Two of these plates stand upright in a quadcopter's nose and hold its camera between them. At 300 craft a year we need 600, and one pattern should serve both sides.

Datum: the camera's pivot, in mm.
- The camera is 20 wide and weighs under 8 g. It has M2 threads in its sides at the pivot and 6 behind it. The pilot sets its tilt by hand, from level to 40 degrees up, and it must stop at both ends.
- The floor plate's upper face is 14 below the pivot and the roof plate's lower face 14 above. Both have slots 6.16 long and 1.68 wide, centred 5.5 ahead of the pivot. The roof is 1.9 thick, the floor 2.28.
- An M2 x 5 screw comes down through the roof 13.5 behind the pivot, to pull this part up tight.
- Leads leave the camera's back and need room below the roof screw.

A flat plate can do all of this without a bend. It is laser-cut from 1.52 mm 6061-T6, which slips into the 1.68 mm slots, and anodised.

Tabs 6 mm long and 1.8 mm high locate it above and below. They end flush within the 1.9 mm roof, and their corners are chamfered to find the slots. The plate is too thin to tap on edge for an M2 screw, so a T-shaped slot holds a square nut. It leaves 1.6 mm of metal above the nut, and the screw reaches 3.1 mm below the roof, right through the 1.2 mm nut.

The pivot is a 2.2 mm hole. Around it, at 6 mm radius, runs an arc slot 2.3 mm wide, whose round ends stop an M2 screw after exactly 40 degrees. It lies behind and below the pivot, where the rear screw goes as the lens rises. The rear edge is cut back below the roof screw for the leads.

The model, in CadQuery:

```python
"""Camera plate."""

import math
import cadquery as cq

TOP_T = 1.9
CHEEK_T = 1.52
FRONT_STANDOFF_L = 28
M2_HOLE = 2.2
CAMERA_Y = -56
CAMERA_TILT = 40
STOP_AT = 6
STOP_SLOT = 2.3
TAB_Y = -61.5
TAB_L = 6
TAB_H = 1.8
TAB_LEAD = 0.7
CAGE_Y, CAGE_WEB, CAGE_SCREW_L = -42.5, 1.6, 5  # the same screw as in the camera's sides
CAGE_NUT_W, CAGE_NUT_T, CAGE_NUT_PLAY = 4, 1.2, 0.2  # DIN 562 M2


def outline(corners, thickness):
    """A polygon through (x, y, radius) corners."""
    body = cq.Workplane("XY").polyline([corner[:2] for corner in corners]).close().extrude(thickness)
    for x, y, *radius in corners:
        if radius and radius[0]:
            body = body.edges(cq.selectors.NearestToPointSelector((x, y, thickness / 2))).fillet(radius[0])
    return body


def make_camera_plate():
    """Flat: x runs along the craft, with the nose toward -x and the pivot at x = -56; y is the height above the pivot."""
    edge, front, back = FRONT_STANDOFF_L / 2, TAB_Y - TAB_L / 2, TAB_Y + TAB_L / 2
    tab = [(front, edge + TAB_H - TAB_LEAD), (front + TAB_LEAD, edge + TAB_H), (back - TAB_LEAD, edge + TAB_H), (back, edge + TAB_H - TAB_LEAD)]
    half = [*tab, (back, edge - 1, 0.7), (back + 1.6, edge - 1, 0.7), (back + 1.6, edge, 0)]
    rear = [(-37, edge, 1), (-37, edge - 5, 2), (-45, 0, 9), (-46, -7, 9), (-51, -edge, 2)]
    plate = outline(half + rear + [(x, -y, *radius) for x, y, *radius in reversed(half)], CHEEK_T)

    pivot = cq.Workplane("XY", origin=(CAMERA_Y, 0, 0))
    pivot_hole = pivot.circle(M2_HOLE / 2).extrude(CHEEK_T)

    spare = math.degrees((STOP_SLOT - 2) / 2 / STOP_AT)  # by which the slot's round ends pass the M2 screw
    low, middle, high = (math.radians(a) for a in (spare - CAMERA_TILT, -CAMERA_TILT / 2, -spare))
    inner, outer = (
        [(r * math.cos(a), r * math.sin(a)) for a in (low, middle, high)]
        for r in (STOP_AT - STOP_SLOT / 2, STOP_AT + STOP_SLOT / 2)
    )
    stop_slot = (
        pivot.moveTo(*inner[0])
        .threePointArc(inner[1], inner[2])
        .tangentArcPoint(outer[2], relative=False)
        .threePointArc(outer[1], outer[0])
        .tangentArcPoint(inner[0], relative=False)
        .close()
        .extrude(CHEEK_T)
    )

    cage_screw = (
        cq.Workplane("XY", origin=(CAGE_Y, edge, 0))
        .rect(M2_HOLE, 2 * (CAGE_SCREW_L - TOP_T + 0.6))
        .extrude(CHEEK_T)
        .edges("|Z")
        .fillet(0.5)
    )
    nut_h = CAGE_NUT_T + CAGE_NUT_PLAY
    cage_nut = (
        cq.Workplane("XY", origin=(CAGE_Y, edge - CAGE_WEB - nut_h / 2, 0))
        .rect(CAGE_NUT_W + CAGE_NUT_PLAY, nut_h)
        .extrude(CHEEK_T)
        .edges("|Z")
        .fillet(0.1)
    )
    return plate.cut(pivot_hole).cut(stop_slot).cut(cage_screw).cut(cage_nut)


result = make_camera_plate()
```
